- Job: houses one wheel of a cart-carrying robot, keeps its splashes out of the base, stiffens the side plate there and holds the top plate down.
- Datum: the wheel's axle, 100 mm above the floor, where it crosses the side plate's outer face.
- Wheel: 200 mm in diameter, reaching 101 mm out from the side plate. A front wheel can rise 8.5 mm at its middle and 10 at its outer edge before it meets its hard stop.
- Steel neighbours that it is joined to: the side plate, the floor plate, whose top is 34 mm above the floor, and three small brackets that take the covers.
- Openings in the side plate at a rear wheel: a window for leads, from 82 to 168 mm off the axle toward the robot's near end and from 57 to 187 mm above the floor; and a 22 mm hole for a key to the lift's pins, 19 mm off the axle toward the robot's middle and 167 mm above the floor.
- Opening in the side plate at a front wheel: 160 mm long, its middle at the axle, and from the floor plate up to 175 mm above the floor. The rocking steel plate that carries the wheel stands in it, with 6 mm free at each side and above, and 9 mm below. The wheel's bearing housing has a 120 mm flange on that plate.
- Top plate: underside 214 mm above the floor. Two M8 screws come down through it, 51.5 mm out from the side plate, one 97 mm toward the robot's near end and one 65 mm toward its middle. Their tips reach 202 mm above the floor.
- Load: up to 250 N of pull at one screw, when the empty robot stops hard and its tower tips.
- Wet floors. 800 a year.

The arch has to bridge the wheel and end flat under the top plate, so I bend one strip of 3 mm mild steel into a U. It is laser-cut, takes two bends, and is welded to side plate and floor and coated with them.

The strip is 103 mm wide, 256 long outside and 180 high. Its underside is at 211 mm, 11 above the wheel, which leaves room for the 10 mm rise. Toward the robot's middle the wall stands 109 mm from the axle, 9 mm clear of the tyre; toward the end it stands 141.

The screws need threads that 3 mm can't give, so the top has two 10.5 mm holes for M8 weld nuts. Even the nearer screw is 65 mm off the axle, where the wheel's top is down at 176 mm, so tip and nut stay clear.

Counting only a 100 mm strip as a cantilever from the side plate, 250 N × 51.5 mm on 150 mm³ gives 86 MPa, of 235.

At a rear wheel the side plate's window runs 59 mm into the arch, and splashes would get into the base through it. A flap on the arch could cover it, but would make left and right arches of what is now one piece. So I ask the side plate's designer to start the window 145 mm off the axle instead of 82, with 10 mm corner radii. That leaves 23 mm for the leads, which are 4.5 mm thick. The arch's end wall, from 141 to 144 mm off the axle, then stands on whole plate, and is welded to it from the wheel's side.

The key hole opens into the arch too. I close it with a closed-cell foam plug, 26 mm across and 10 long, squeezed in once the lift's pins are in and before the wheel goes on. A plug with a lip has no seat there, as the bearing housing's flange laps the hole's edge by 1 mm.

A front wheel's splashes would get in through the gaps round its rocking plate. I cover them with a 1.5 mm rubber sheet, 180 mm wide and 160 high, with a 122 mm hole for the bearing housing's flange. The flange moves 6 mm up and down with the rocking plate, so the sheet is glued to that plate, on the wheel's side, and moves along. It is glued only from 60 mm above the floor upward, and goes on before the wheel.

The sheet laps the side plate by 10 mm at each side and above; above, 4 mm are left when the plate is down. Below, it hangs outside the floor plate's edge, 9 mm past its top, and 3 mm are left when the plate is up. As the plate tilts, the sheet can stand up to 4 mm off the side plate near its lower end: the lap stops splashes there, but not a jet.

CAD program (CadQuery, mm):

```python
"""Wheel arch. Stiffens the side plate round a wheel, keeps splashes out of the base, and carries the top plate.

The origin lies on the floor under the arch's middle, 51.5 mm out from the side plate
and 16 mm from the axle toward the robot's near end. y runs along the robot, and z up.
"""

import cadquery as cq

STEEL = 3
FLOOR_T = 4
HOUSING_U = 144
FLOOR_Z = 30
CHASSIS_X = 247
FLOOR_TOP = FLOOR_Z + FLOOR_T
TOP_Z = 214
ARCH_OUT = 144
ARCH_IN = 112
ARCH_BOLTS = 162
WELD_NUT_HOLE = 10.5
ARCH_L = ARCH_OUT + ARCH_IN
ARCH_W = CHASSIS_X - HOUSING_U


def block(length, top, r):
    """A block from the floor up to top, with its upper edges along x rounded."""
    return (
        cq.Workplane("XY", origin=(0, 0, FLOOR_TOP))
        .box(ARCH_W, length, top - FLOOR_TOP, centered=(True, True, False))
        .edges("|X and >Z")
        .fillet(r)
    )


arch = (
    block(ARCH_L, TOP_Z, 2 * STEEL)
    .cut(block(ARCH_L - 2 * STEEL, TOP_Z - STEEL, STEEL))
    .faces(">Z")
    .workplane(origin=(0, 0, TOP_Z))
    .rarray(1, ARCH_BOLTS, 1, 2)
    .hole(WELD_NUT_HOLE)
)

result = arch
```
